Each of a grab's two basket jaws needs an edge that frames its mouth and holds the ends of its bars. In the mouth's plane, measured down from the hinge's level and sideways from the jaw's middle, nine cross bars end at the sides between 42 and 167 mm down, two ribs arrive at the lip, 177 mm down and 31 mm either side, and six tines stand along the lip; a thruster's nose limits the half-width to 105 mm. The lip may take 200 N between the ribs when a heavy bar is caught on it. Bars, ribs and tines are stainless 304; the grab works in sea water, and 200 edges are needed a year.

One rod bent into a U gives the two sides and the lip without a joint at the corners, where the grab meets the ground first. It is 304, like everything welded to it.

The load sets the rod. Between the ribs 200 N × 62 mm / 4 = 3.1 N m, and a 6.35 mm rod with a section modulus of 25 mm³ sees 123 MPa. A 5 mm rod would see 250 MPa and bend for good.

The sides' centre lines stand 97 mm from the middle, so the rod's outside is at 100 mm and passes the thruster's nose by 5 mm. That covers the few millimetres by which a weldment can pull. The sides begin 39 mm down, 3 mm above the first bar's centre. Both corners are bent to 9 mm on the centre line.

The model, in CadQuery:

```python
"""Rim."""

import cadquery as cq

FRAME_ROD = 6.35
RIM_HALF = 97
RIM_TOP = 39
LIP = 177
RIM_BEND = 9

RIM_SIDE = LIP - RIM_TOP - RIM_BEND
RIM_PATH = (
    cq.Workplane("XY")
    .moveTo(-RIM_HALF, -RIM_TOP)
    .vLine(-RIM_SIDE)
    .tangentArcPoint((RIM_BEND, -RIM_BEND))
    .hLine(2 * (RIM_HALF - RIM_BEND))
    .tangentArcPoint((RIM_BEND, RIM_BEND))
    .vLine(RIM_SIDE)
)

result = (
    cq.Workplane("XZ", origin=(-RIM_HALF, -RIM_TOP, 0))
    .circle(FRAME_ROD / 2)
    .sweep(RIM_PATH)
)
```
